- Where a small conveyor changes from level to a 14 degree climb, its returning run would lift off in the bend. This roller, inside the loop, holds it down.
- Datum: the belt's middle plane and the roller's axis.
- Belt: 40 mm wide, its inner face 10 mm from the axis. It must stay centred; the rollers at the conveyor's two ends, which it wraps half round, are crowned by 0.2 mm in radius.
- Side rails: inner faces 22 mm either side of the middle.
- Bearings: two sealed 6 x 13 x 5, sitting in the rails from 21 to 26 mm out. Their inner rings turn with the roller and are 8.2 mm across. Their outer rings slide in the seats, whose floors, 26 mm out, are cut back by 0.5 mm within a 10 mm circle.
- Load: 60 N of belt tension turned through 14 degrees, 15 N in all; 50 mm/s.
- Saline may drip on it.
- 20 a year.

With 7.5 N on each bearing, strength is no issue; running true and not rusting are. I turn barrel and journals from one bar of 316 stainless steel, each half of the barrel in the same chucking as its journal, so there is no joint to run out. 303 would turn more easily, but it owes that to sulphur, and pits where saline dries on it; 316 has little sulphur, and molybdenum that resists salt. It hardens under a tool that rubs, so it wants sharp tools and a steady feed, which costs little at 20 a year.

The barrel is 20 mm in diameter and 41 mm long, wider than the belt and 1.5 mm clear of each rail. Its middle half is cylindrical, and the ends fall by 0.2 mm in radius. With 14 degrees of wrap, an arc of 2.4 mm, that crown steers the belt only feebly; it is the crowned rollers at the conveyor's ends that keep it centred.

The journals are 6.004 mm, a light press, because the inner rings turn. The shoulders before them are 8 mm, so they touch the inner ring and not the seal. The rings are pressed home against them. The shoulders are 41.8 mm apart and the bearings' places 42 mm, which leaves the outer rings 0.2 mm of end play in their seats, so that the rails can't pinch the roller. Overall it is 52 mm long, and each end stands 0.1 mm out of its bearing.

The part in OpenSCAD (millimetres):

```openscad
// Bend roller, turned from 316 stainless steel: saline drips on it.

$fn = 96;

SMALL_BEARING = [6, 8.2, 8.6, 13, 5];
JOURNAL_OVER = 0.004;  // a k5 journal that turns
RAIL_IN = 22;
ROLLER_R = 10;
ROLLER_HALF = 20.5;
CROWN = 0.2;
BEARING_SUNK = 4;
END_PLAY = 0.1;
SHOULDER_R = 4;
END_CHAMFER = 0.4;
BARREL_CHAMFER = 0.3;

JOURNAL_R = (SMALL_BEARING[0] + JOURNAL_OVER) / 2;
SHOULDER_Z = RAIL_IN + BEARING_SUNK - SMALL_BEARING[4];
BEARING_END = RAIL_IN + BEARING_SUNK;
shoulder = SHOULDER_Z - END_PLAY;

// unit vector along the crown's taper, from the barrel's end to its middle
taper = [CROWN, -ROLLER_HALF / 2] / norm([CROWN, ROLLER_HALF / 2]);

// (radius, z) corners of the upper half, from the end of the axis to the barrel
upper = [
    [0, BEARING_END],
    [JOURNAL_R - END_CHAMFER, BEARING_END],
    [JOURNAL_R, BEARING_END - END_CHAMFER],
    [JOURNAL_R, shoulder],
    [SHOULDER_R, shoulder],
    [SHOULDER_R, ROLLER_HALF],
    [ROLLER_R - CROWN - BARREL_CHAMFER, ROLLER_HALF],
    [ROLLER_R - CROWN, ROLLER_HALF] + BARREL_CHAMFER * taper,
    [ROLLER_R, ROLLER_HALF / 2]
];
lower = [for (i = [len(upper) - 1 : -1 : 0]) [upper[i][0], -upper[i][1]]];

module roller() {
    rotate_extrude()
        polygon(concat(upper, lower));
}

roller();
```
